A robot sees obstacles with an infrared depth sensor behind a window in its plastic shell. This part holds sensor and window pane behind the shell's opening. 150 are needed a year.

Datum: the face on which the sensor's ears sit, on the sensor's axis; forward is positive.

- Sensor: body 38 x 38 mm reaching 20 mm forward, lenses to 21 mm, 8 mm either side of the axis. M3 screws from behind, 26 mm to either side. It sees 120° across and 65° up and down.
- Pane: 111.4 x 57.4 mm with round ends, 3 mm thick, taped on. Its back crosses the axis at 23.9 mm and faces 10° further up than the sensor.
- Shell: opening 112 x 58 mm, same shape; its inside lies about 23 mm forward. It is a left and a right half, whose seam crosses the middle of the opening from top to bottom. The part is glued to the right half only; the left half slides over it from the side and stays free of it.
- Other parts begin 44 mm below the axis.
- No infrared may pass through the part.

The sensor looks 10° lower than the pane faces, and the shell between them is curved. One printed block can carry all three faces, and PETG filled with carbon black stops infrared.

The block is 134 x 80 mm, 11 mm larger than the opening all round, which gives the glue its face on the right half of the shell and backs the left half, which gets no glue. From it a plinth, 0.3 mm smaller than the opening on every side, rises into the opening, by about 2 mm at its ends, where the shell curves back. Its flat, sloping top is the seat for the pane.

A square hole of 38.6 mm takes the sensor with 0.3 mm of play. Its edge stands 11.3 mm beside a lens and only 2.7 mm ahead of it, so the view is free to 76° from the axis, where 60° is needed.

The sensor may have to be changed, so its screws go into M3 inserts, in holes 4 mm across and 7 mm deep from the back.

The model, in CadQuery:

```python
"""Window holder. Black, about the sensor's seat."""

import math
import cadquery as cq


def sin(angle):
    return math.sin(math.radians(angle))


def cos(angle):
    return math.cos(math.radians(angle))


def tan(angle):
    return math.tan(math.radians(angle))


def facing(y, z, lean, way=-1):
    """A plane on the middle line that looks forward (-1) or backward (1) and leans back."""
    return cq.Plane((0, y, z), (-way, 0, 0), (0, way * cos(lean), -way * sin(lean)))


BODY = [(0, -287, 287, 208, 3.7, 3.7, 0), (100, -306, 306, 218, 3.8, 3.8, 0), (200, -314, 314, 223, 3.8, 3.8, 0),
        (300, -310, 310, 226, 3.8, 3.8, 0), (400, -290, 290, 226, 3.8, 3.8, 0), (480, -264, 206, 218, 3.8, 3.3, -34),
        (550, -236, 134, 202, 3.8, 2.9, -62), (620, -209, 98, 187, 3.8, 2.7, -72), (700, -178, 93, 176, 3.8, 2.7, -64),
        (800, -140, 114, 166, 3.8, 2.7, -36), (900, -98, 138, 156, 3.8, 2.7, 2), (1000, -50, 166, 149, 3.8, 2.7, 46),
        (1100, 3, 200, 145, 3.8, 2.7, 95), (1200, 62, 238, 141, 3.7, 2.7, 148), (1260, 98, 260, 131, 3.4, 2.7, 178),
        (1304, 119, 250, 82, 2.8, 2.5, 185), (1323, 146, 220, 34, 2.3, 2.3, 183), (1323, 173, 193, 9, 2, 2, 183)]
DRAFT = 1.6  # the shell is a left and a right half, which the router can reach
WALL = 3.3
BOND = 0.15
LINING = -WALL - BOND
WINDOW = facing(-309.4, 280, 5)
RANGER = facing(-282.6, 282, -5)  # the depth sensor's seat dips, so that it sees the floor from 0.4 m on
WINDOW_SIZE = (112, 58)
PLAY = 0.3
WINDOW_T = 3
RANGER_HOLES = [(26, 0), (-26, 0)]
INSERT_L = {3: 5, 4: 6}


def insert_holes(points, d):
    return cq.Workplane().pushPoints(points).circle((d + 1) / 2).extrude(INSERT_L[d] + 2)


def grown(size, margin):
    return [v + 2 * margin for v in size]


def blend(rows, t):
    """The cubic B-spline that the rows steer."""
    rows = [[2 * a - b for a, b in zip(rows[0], rows[1])], *rows, [2 * a - b for a, b in zip(rows[-1], rows[-2])]]
    k = min(max(int(t), 0), len(rows) - 4)
    f = t - k
    weights = ((1 - f) ** 3, 3 * f ** 3 - 6 * f ** 2 + 4, 1 + 3 * f + 3 * f ** 2 - 3 * f ** 3, f ** 3)
    return [sum(w * v for w, v in zip(weights, column)) / 6 for column in zip(*rows[k:k + 4])]


def skin_point(rows, t, angle, draft, out=0):
    if out:
        along = skin_point(rows, t + 0.01, angle, draft) - skin_point(rows, t - 0.01, angle, draft)
        round_it = skin_point(rows, t, angle + 0.5, draft) - skin_point(rows, t, angle - 0.5, draft)
        return skin_point(rows, t, angle, draft) + round_it.cross(along).normalized() * out
    z, y0, y1, half, n0, n1, mid = blend(rows, t)
    c, s = cos(angle), sin(angle)
    n, depth = (n0, mid - y0) if s < 0 else (n1, y1 - mid)
    r = (abs(c) ** n + abs(s) ** n) ** (-1 / n)
    return cq.Vector(half * r * c, mid + (depth - tan(draft) * half * r * c) * r * s, z)


def sections(rows, angles, draft, out):
    last = 2 * len(rows) - 2
    for k in range(last + 1):
        points = [skin_point(rows, k / 2, angle, draft, out) for angle in angles]
        yield [cq.Vector(p.x, p.y, points[0].z) for p in points] if k in (0, last) else points


def side_skin(out):
    """The left side of the body, grown by out; it runs on past the middle."""
    wires = []
    for points in sections(BODY, [7.5 * k for k in range(-13, 14)], DRAFT, out):
        legs = [cq.Vector(-45 + out, p.y, p.z) for p in (points[-1], points[0])]
        wires.append(cq.Wire.assembleEdges([
            cq.Edge.makeSpline(points, parameters=list(range(len(points)))),
            *cq.Wire.makePolygon([points[-1], *legs, points[0]]).Edges()]))
    return cq.Solid.makeLoft(wires)


def lining_pad(plane, size):
    """A block behind the seam whose face follows the inside of the shell, in the plane's own frame."""
    skin = side_skin(LINING).moved(cq.Location(plane).inverse)
    return (
        cq.Workplane()
        .box(size[0] / 2, size[1], 40, centered=(False, True, False))
        .edges("|Z and >X").fillet(10)
        .intersect(cq.Workplane(obj=skin))
        .mirror("YZ", union=True)
    )


def pane_seat():
    """Behind the base window, as seen from the sensor's seat."""
    return cq.Plane(cq.Location(RANGER).inverse * cq.Location(WINDOW) * cq.Location((0, 0, -WINDOW_T - BOND)))


RANGER_BODY = (38, 38, 23)

seat = cq.Workplane(pane_seat()).slot2D(*grown(WINDOW_SIZE, -PLAY)).extrude(-8)
pocket = cq.Workplane().rect(*grown(RANGER_BODY[:2], PLAY)).extrude(40).edges("|Z").fillet(2)

holder = (
    lining_pad(RANGER, grown(WINDOW_SIZE, 11))
    .union(seat)
    .cut(pocket)
    .cut(insert_holes(RANGER_HOLES, 3))
)

result = holder
```
